Inside our robot's acrylic electronics tube, a tray of circuit boards is fixed to an end cap at one end only. The part wanted here carries the other end and keeps the cables in order.

Take the tube's axis as datum. The bore is 128 mm, give or take 1.2, and the part must slide through all of it without scratching. The tray ends in an upright flange 28 mm high and 3 mm thick, with two M3 clearance holes on the horizontal centre line, 3 and 14 mm to the left of the axis. A bundle of leads, 11.6 x 9.6 mm, must be held 47 mm out on that same side, and the leads then pass through to the boards. A stick-on leak probe, 14 x 7 x 3 mm, needs a seat 58 mm below the axis.

The tray puts less than 5 N on it. Two a year, in dry air.

The tightest bore is 126.8 mm, so a disc of 125.5 mm always passes, with 1.3 mm to spare. I cut it from 5 mm ABS sheet on a router, not by laser, which melts the edges of ABS and gives off poisonous fumes, hydrogen cyanide among them. The sheet is flat, it insulates beside live leads, and it is kinder to acrylic than a metal edge.

Two large windows let the leads through. They leave a rim 8 mm wide, enough for the 7 mm leak probe at the bottom, and one horizontal spoke 16 mm wide. Everything else sits on that spoke. Two 3.4 mm holes take the tray's M3 screws. Two 5 mm holes, 15 mm apart and centred 47 mm out, let a cable tie pass round the bundle.

Beside a 5 mm hole the spoke keeps 5.5 mm of material on each side, ample for a few newtons. The windows' corners are rounded to 4 mm.

The part in build123d (millimetres):

```python
"""Tray ring."""

from build123d import *

TRAY_RING_SCREWS = [(-3, 0), (-14, 0)]
TRAY_RING_D, TRAY_RING_T, TRAY_RING_RIM, TRAY_RING_SPOKE = 125.5, 5, 8, 16  # it passes the tightest raw bore
LOOM_R = 47
LOOM_HOLE = 5
LOOM_HOLE_PITCH = 15
CLEAR = {2: 2.4, 3: 3.4, 4: 4.5, 5: 5.5}
LOOM_HOLES = [(s * LOOM_HOLE_PITCH / 2 - LOOM_R, 0) for s in (-1, 1)]

with BuildPart() as ring:
    with BuildSketch():
        Circle(TRAY_RING_D / 2)
    extrude(amount=TRAY_RING_T)
    with BuildSketch() as windows:
        Circle(TRAY_RING_D / 2 - TRAY_RING_RIM)
        Rectangle(TRAY_RING_D, TRAY_RING_SPOKE, mode=Mode.SUBTRACT)
        fillet(windows.vertices(), 4)
    extrude(amount=TRAY_RING_T, mode=Mode.SUBTRACT)
    with Locations(*LOOM_HOLES):
        Hole(LOOM_HOLE / 2)
    with Locations(*TRAY_RING_SCREWS):
        Hole(CLEAR[3] / 2)

result = ring.part
```
